A pump's crankshaft leaves its oil-filled housing on both sides. Each opening needs a cover that keeps the oil in and limits the shaft's end float.

Measured from the housing's side face:
- Bore in the housing: 62.02 mm, with a 30° lead-in 1 mm deep at its mouth; the bearing's outer ring (62 mm outside, 50 mm inside its rim) lies 6 mm deep
- End float left to each bearing: 0.15 to 0.25 mm
- Four M8 screws, 27 mm each way from the axis
- Shaft 25 mm; shaft seal 25 × 40 × 7, lip near the face
- O-ring 58.5 × 2 seals against the housing bore
- A pulley hub may start 16 mm outside the face
- A sheet guard may be clamped under two diagonal screws; it needs flat ground outside a 47 mm circle
- Oil inside, spray outside
- Two per pump, 12,000 a year

A380 die casting gives the plate, hub and screw holes in one shot. The spigot, groove and seal seat are then turned in line with each other, and the outside is painted.

The spigot is 61.95 mm across and reaches 5.8 mm into the housing, which leaves 0.2 mm to the bearing ring. It is hollowed to 53 mm, so it can touch only the outer ring. Its groove is 2.7 mm wide and leaves 1.56 mm to the housing bore, for about 22 % squeeze on the 2 mm cord.

The shaft seal goes in from the inside, over a 30° lead-in, against a shoulder 6 mm outside the face. It cannot work its way outward.

The plate is 4.5 mm thick and flat round the screws. Only a 45 mm hub rises above it, to 7.5 mm, so the guard fits round it and the pulley stays clear.

The part in CadQuery (millimetres):

```python
"""Bearing cover."""

import math
import cadquery as cq

PLAY = 0.05  # the spigot is this much less across than the bearing
LEAD_IN = 0.6  # at 30 degrees, at the mouth of a bore that a seal is pushed into
BOX_HALF, BOX_CORNER = 37, 8
COVER_SCREW = 27
COVER_SCREWS = [(u, v) for u in (-COVER_SCREW, COVER_SCREW) for v in (-COVER_SCREW, COVER_SCREW)]
COVER_T, COVER_HUB_D, COVER_HUB, SPIGOT, SPIGOT_BORE = 4.5, 45, 7.5, 5.8, 53  # the spigots leave the shaft 0.4 of end float
SHAFT_SEAL = (25, 40, 7)
SHAFT_SEAL_Z, HUB_BORE = 6, 33
SPIGOT_GROOVE = (-4.3, -1.6)
GROOVE_DEEP = 1.55
BEARING_D = 25
BEARING_OD = 62


def slope(degrees):
    return math.tan(math.radians(degrees))


def both_sides(corners):
    return [*corners, *[(-u, v) for u, v in reversed(corners)]]


def turned(*corners):
    """A round solid about z from the (radius, z) corners of its section."""
    return cq.Workplane("XZ").polyline(corners).close().revolve(360, (0, 0, 0), (0, 1, 0))


def cover_plate():
    edge = BOX_HALF - BOX_CORNER
    corners = both_sides([(edge, -BOX_HALF), (BOX_HALF, -edge), (BOX_HALF, edge), (edge, BOX_HALF)])
    return cq.Sketch().polygon([*corners, corners[0]]).vertices().fillet(3)


seal_r, spigot_r, groove_r = SHAFT_SEAL[1] / 2, (BEARING_OD - PLAY) / 2, BEARING_OD / 2 - GROOVE_DEEP
groove = [(spigot_r, SPIGOT_GROOVE[1]), (groove_r, SPIGOT_GROOVE[1]), (groove_r, SPIGOT_GROOVE[0]), (spigot_r, SPIGOT_GROOVE[0])]
end = [(spigot_r, 0.5 - SPIGOT), (spigot_r - 0.5, -SPIGOT)]

hub = (
    turned((HUB_BORE / 2, SHAFT_SEAL_Z), (HUB_BORE / 2 + 0.2, COVER_HUB), (COVER_HUB_D / 2 - 0.3, COVER_HUB), (COVER_HUB_D / 2, COVER_T),
           (spigot_r, COVER_T), (spigot_r, 0), *groove, *end, (SPIGOT_BORE / 2, -SPIGOT), (SPIGOT_BORE / 2 - 0.5, -1.5),
           (seal_r + LEAD_IN, -1.5), (seal_r, -1.5 + LEAD_IN / slope(30)), (seal_r, SHAFT_SEAL_Z))
    .faces(">Z").edges(cq.selectors.RadiusNthSelector(-1)).fillet(1)
)

cover = (
    cq.Workplane("XY")
    .placeSketch(cover_plate()).extrude(COVER_T, taper=3)
    .faces(">Z").workplane(origin=(0, 0, COVER_T)).hole(2 * BEARING_D)
    .union(hub)
)

screw_hole = turned((0, -1), (4.4, -1), (4.8, COVER_T), (0, COVER_T))
for u, v in COVER_SCREWS:
    cover = cover.cut(screw_hole.translate((u, v, 0)))

result = cover
```
